The thumb of a prosthetic hand swings on a gear motor, which this part holds in front of the palm's plate. The motor is 16 mm across and 12.5 mm long; its axis lies parallel to the plate and 13.6 mm from it. Take the middle of the thumb's fork as datum. The motor's case runs from 8.1 mm on one side to 4.4 mm on the other, and its leads leave sideways 3 mm from the datum on the output side. The fork is 17 mm wide inside and clears a radius of 9.6 mm; its idle cheek brings a 2 mm pin that reaches in to 5.4 mm. Two M2.5 screws come through the plate, 11 mm apart across the axis and 1.6 mm toward the output. Peak torque is 2.4 N m. Ten a year are wanted.

A cup on a block does the work, milled from 7075 in one piece. The cup is 17.8 mm across, which keeps it inside the fork's 9.6 mm radius, and its 16.04 mm bore lets the motor be bonded in. At peak the bond sees 2.4 / 0.008 = 300 N on about 600 mm², or 0.5 MPa.

A slot of 2.6 mm, open to the cup's mouth, lets the motor slide in with its leads already attached.

Behind the 1 mm floor stands a boss of 4.4 mm, which ends 0.1 mm short of the fork's cheek. It gives the pin 3 mm of bearing, in a hole of 2.04 mm.

The block is as wide as the cup, so it braces the screws against the torque. The far screw works 14.4 mm from the block's edge and takes 2.4 / 0.0144, about 170 N, from it. The threads are 4.7 mm deep and stop short of the bore.

CAD program (CadQuery, mm):

```python
"""Thumb mount."""

import cadquery as cq

BOND = 0.04  # a shaft under its hole, for retaining compound
RUN = 0.04  # a pin under the hole that turns on it
PITCH = {1.6: 0.35, 2: 0.4, 2.5: 0.45, 3: 0.5, 4: 0.7}  # ISO 261, coarse
PLATE_Y = (2.6, 6.6)
MINI_D = 16
MINI_L = 12.5
MINI_STEP = 0.4
LEAD_SLOT = (2.6, 8.6)
CUP_R = 8.9
PIN = 2
THUMB_GAP = (-8.5, 8.5)
THUMB_FACE = -8.5
THUMB_AT = (-27, -11, 32)
THUMB_CUP = (THUMB_FACE + MINI_STEP, THUMB_FACE + MINI_STEP + MINI_L + 1)
MOUNT_SCREWS = [(THUMB_AT[0] + u, THUMB_AT[2] + 1.6) for u in (-5.5, 5.5)]


def across_x(x):
    """Sketch plane with coordinates (y, z); it extrudes toward +x."""
    return cq.Workplane("YZ", origin=(x, 0, 0))


def panel(x, u0, u1, v0, v1):
    return across_x(x).moveTo((u0 + u1) / 2, (v0 + v1) / 2).rect(u1 - u0, v1 - v0)


def tap(body, points, z, size, depth):
    """A blind thread, with its core hole two pitches deeper."""
    start = cq.Workplane("XY", origin=(0, 0, z)).pushPoints(points)
    thread = start.circle(size / 2).extrude(depth, combine=False)
    core = start.circle((size - PITCH[size]) / 2).extrude(depth + 2 * PITCH[size], combine=False)
    return body.cut(thread).cut(core)


def thumb_cup(stem):
    """Cup for a small drive on a block with the limits stem (y from, y to, z from, z to), with the boss for the next fork's pivot pin."""
    mouth, floor = THUMB_CUP
    return (
        across_x(mouth).circle(CUP_R).extrude(floor - mouth)
        .union(panel(mouth, *stem).extrude(floor - mouth))
        .union(across_x(floor).circle(4.4 / 2).extrude(THUMB_GAP[1] - 0.1 - floor))
        .cut(across_x(mouth + MINI_L).circle((MINI_D + BOND) / 2).extrude(-MINI_L - 0.5))
        .cut(across_x(0).circle((PIN + RUN) / 2).extrude(THUMB_GAP[1]))
    )


def make_thumb_mount():
    """Holds the opposition drive in front of the palm frame."""
    bottom = THUMB_AT[1] - PLATE_Y[0]
    mount = thumb_cup((-CUP_R, CUP_R, bottom, 0))
    mount = mount.cut(panel(THUMB_CUP[0], 0, 12, -LEAD_SLOT[0] / 2, LEAD_SLOT[0] / 2).extrude(LEAD_SLOT[1]))
    screws = [(THUMB_AT[2] - z, x - THUMB_AT[0]) for x, z in MOUNT_SCREWS]
    return tap(mount, screws, bottom, 2.5, 4.7)


result = make_thumb_mount()
```
